We need a way to set tooth play on a rack drive. The gearbox sits on a steel plate 20 mm thick, clamped to a shelf by four M16 screws. They stand 250 mm apart along the rack and 170 mm across it, with the pinion in the middle. Three pass through 20 mm holes, so the plate can shift by 2 mm. The fourth is yours: in its place the plate has a 28 H7 bore, whose centre lies 2 mm from the screw's, measured along the rack.

Your part must push the plate toward the rack or away from it, finely enough to set 0.20 to 0.24 mm of play with teeth of 20° pressure angle. Then the M16 screw clamps it all. The gearbox's side stands 28 mm from the bore's centre, and the fitter works from above with a spanner. Once set, it may stay untouched for years in oily air. 150 a year.

A round body in the 28 mm bore, with the screw's hole 2 mm off centre, turns rotation into shift. Because the offset lies along the rack at mid-setting, the first degree moves the bore 2 x π / 180 = 0.035 mm toward the teeth. The bore is in a corner and the other three holes are loose, so the plate would swing as it pleases. The fitter therefore first nips up the screw that lies straight along the rack from this one, as a pivot. The pinion, midway between them, then moves half as far, 0.018 mm. Play changes by 2 x tan 20° of that, 0.013 mm. The allowed band of 0.04 mm is thus about 3.1° wide, which a hand on a spanner can hit.

I turn it from hexagon bar of C45, so the 36 mm head needs no milling. The head is 10 mm high and clears the gearbox by 7 mm at its corners. The body measures 27.96 mm, a close running fit, and is 18 mm long in a 20 mm plate. The head therefore presses on the plate, and the body never touches the shelf. The hole is 16.5 mm, tighter than usual for M16, to cut lost motion. The screw still has 0.5 mm of slack in it, and the body at least 0.04 mm in the bore, so after a change of direction the spanner turns about 15° before the plate follows. The fitter must always make the last turn toward the teeth, and back well off first if he overshoots. At its thinnest the wall is 3.7 mm. Blackening is enough against rust.

The model, in FreeCAD:

```python
"""Eccentric."""

import math
import FreeCAD as App
import Part
from FreeCAD import Vector

ECCENTRIC_THROW = 1
ECCENTRIC_D = 28
ECCENTRIC_HEAD = (36, 10)


def polar(r, angle):
    return r * math.cos(math.radians(angle)), r * math.sin(math.radians(angle))


def hexagon(flats):
    corners = [Vector(*polar(flats / 2 / math.cos(math.pi / 6), 60 * k), 0) for k in range(6)]
    return Part.Face(Part.makePolygon(corners + corners[:1]))


def turned(profile):
    """Revolves (diameter, level) corners about Z; both ends close on the axis."""
    corners = [Vector(d / 2, 0, level) for d, level in profile]
    corners += [Vector(0, 0, profile[-1][1]), Vector(0, 0, profile[0][1])]
    face = Part.Face(Part.makePolygon(corners + corners[:1]))
    return face.revolve(Vector(0, 0, 0), Vector(0, 0, 1), 360)


ECCENTRIC_BODY = [(ECCENTRIC_D - 1.04, -18), (ECCENTRIC_D - 0.04, -17.5), (ECCENTRIC_D - 0.04, 0)]

body = turned(ECCENTRIC_BODY)
head = hexagon(ECCENTRIC_HEAD[0]).extrude(Vector(0, 0, ECCENTRIC_HEAD[1]))
hole = Part.makeCylinder(16.5 / 2, 28, Vector(2 * ECCENTRIC_THROW, 0, ECCENTRIC_HEAD[1]), Vector(0, 0, -1))

result = body.fuse(head).removeSplitter().cut(hole)
Part.show(result)
```
